The clear hood of a laboratory shaker swings up 94° on two arms. This is the left one; 1,500 a year.

- Datum: the hinge's axis, at the left end face of a fixed bar. A 6 mm pin stands out of it, with a flanged plastic bush, 7 mm outside. The arm stands 1.5 mm off the bar, which leaves room for the flange.
- The hood's side pane is 8 mm thick. Its outer face lies 26.5 mm to the left of the datum, and its edge 4 mm above the axis.
- The arm lies on that face and is held by M4 screws 4.6 mm forward and 24 mm down, and 10.8 mm forward and 71 mm down. The lower one also holds a gas spring's ball joint, inside the pane.
- The casing's front face passes 15.4 mm behind the axis.
- Pushing the open hood's bar with 100 N loads each spring end with 100 × 494 / 68 / 2 = 363 N.
- It is in plain sight, and is wiped with detergent and 70% ethanol.

The pivot lies inside the pane and the arm outside, so the arm has to reach over the pane's edge. I fold it as a hook from 4 mm S355: a leg outside, a strap across the top and a 20 mm tab down to the pin.

- **Strength:** leg and tab are 25 mm apart, so 363 N twists the 19 mm wide leg above the screws: 363 × 25 / (0.29 × 19 × 4²) = 103 MPa in shear. S355 yields at about 205 MPa.
- **Clearance:** the top rear corner lies 8 mm behind the axis and 12 mm above it. It swings at 14.4 mm radius and passes the casing with 1 mm to spare.
- **Pivot:** the 7 mm hole for the bush is reamed after bending, because two bends would shift a hole cut in the flat.
- **Surface:** both screw holes are countersunk, so the outside wipes clean. Chrome plating protects the steel from the cleaning agents.

CAD program (build123d, mm):

```python
"""Left hinge arm, drawn in the shaker's axes: x to the right, y to the rear, z up. The brief's datum lies at (-201, 490, 418)."""

from functools import cache
from math import copysign, radians, tan
from build123d import *

UP = (0, 0, 1)
HANDS = (-1, 1)
UNDER = (Align.CENTER, Align.CENTER, Align.MAX)
CLEAR = {3: 3.4, 4: 4.5, 5: 5.5, 6: 6.6}  # clearance holes
SINK = {4: 8.96, 5: 11.2}  # heads of ISO 10642
ARM = 4
CREST_Y = 507
CREST_Z = 429
LEAN = 7.5
PANE = 8
HOOD_IN = 219.5
HOOD_OUT = HOOD_IN + PANE
PIVOT_Y = 490
PIVOT_Z = 418
BUSH = 7
BUSH_GAP = 1.5
BAR_HALF = 201
BAR_DEEP = 20
BAR_HIGH = 21
BAR_TOP = 430
ARM_INSET = 17
ARM_END = 322
ARM_SCREW_Z = 394
BALL_Z = (150, 347)


def at(point, way=UP, x=None):
    """A place whose z axis points along way."""
    return Plane(point, x_dir=x, z_dir=way).location


def tower_y(z):
    return CREST_Y - (CREST_Z - z) * tan(radians(LEAN))


PIVOTS = [at((s * BAR_HALF, PIVOT_Y, PIVOT_Z), (s, 0, 0)) for s in HANDS]
ARM_SCREWS, STUD_SCREWS = ([at((s * (HOOD_OUT + ARM), tower_y(z) - ARM_INSET, z), (s, 0, 0)) for s in HANDS] for z in (ARM_SCREW_Z, BALL_Z[1]))


def holes(places, d, depth=12, sink=None, point=False):
    """Holes from each place inward, countersunk if sink is given."""
    with BuildPart(mode=Mode.PRIVATE) as drill:
        Cylinder(d / 2, depth, align=UNDER)
        if sink:
            Cone(0, sink / 2, sink / 2, align=UNDER)
        if point:
            with Locations((0, 0, -depth)):
                Cone(0, d / 2, 0.3 * d, align=UNDER)
    add([place * drill.part for place in places], mode=Mode.SUBTRACT)


def plate(plane, outline, t):
    with BuildPart() as sheet:
        with BuildSketch(plane):
            Polygon(*outline, align=None)
        extrude(amount=t, dir=plane.z_dir)
    return sheet.part


def flange(plane, a, b, t, *legs, wider=0):
    """Folds the edge a-b of a sheet that lies on plane, to the left of a-b, with an inside radius of t and a relief
    at each end. Each leg is (angle, length), measured between the sharp corners of the face on plane."""
    a, b = (plane.from_local_coords(p) for p in (a, b))
    along, long = (b - a).normalized(), (b - a).length
    backs = [t * (2 if angle > 0 else 1) * tan(radians(abs(angle) / 2)) for angle, _ in legs] + [0]
    edge = Plane((a + b) / 2 + plane.z_dir * t / 2, along, along.cross(plane.z_dir)).offset(-backs[0])
    extrude(Face.make_rect(long + 6 * t, t, edge), backs[0] + t, edge.z_dir, mode=Mode.SUBTRACT)
    for k, (angle, leg) in enumerate(legs):
        centre = Pos(0, copysign(1.5 * t, angle))
        revolve(Face.make_rect(long, t, edge), Axis((edge.location * centre).position, along * -copysign(1, angle)), abs(angle))
        edge = Plane(edge.location * centre * Rot(-angle, 0, 0) * centre.inverse())
        flat = leg - backs[k] - backs[k + 1]
        extrude(Face.make_rect(long + 2 * wider, t, edge), flat, edge.z_dir)
        edge = edge.offset(flat)


@cache
def make_left_arm():
    plane, front, rear = Plane.YZ.offset(-HOOD_OUT - ARM), PIVOT_Y - 11, PIVOT_Y + 8
    edge, bend = lambda z, s: (tower_y(z) - ARM_INSET + s * (BAR_DEEP / 2 - 0.5), z), BAR_TOP - 3 * ARM
    with BuildPart() as arm:
        add(plate(plane, [(rear, BAR_TOP), (front, BAR_TOP), (front, bend), edge(400, -1), edge(ARM_END + 14, -1), edge(ARM_END, 0.4), edge(ARM_END, 1), (rear, bend)], ARM))
        flange(plane, (rear, BAR_TOP), (front, BAR_TOP), ARM, (90, HOOD_OUT + ARM - BAR_HALF - BUSH_GAP), (90, BAR_HIGH - 1))
        holes(ARM_SCREWS + STUD_SCREWS, CLEAR[4], sink=SINK[4])
        holes([PIVOTS[0] * Rot(180, 0, 0)], BUSH, 2 * ARM)
    return arm.part


result = make_left_arm()
```
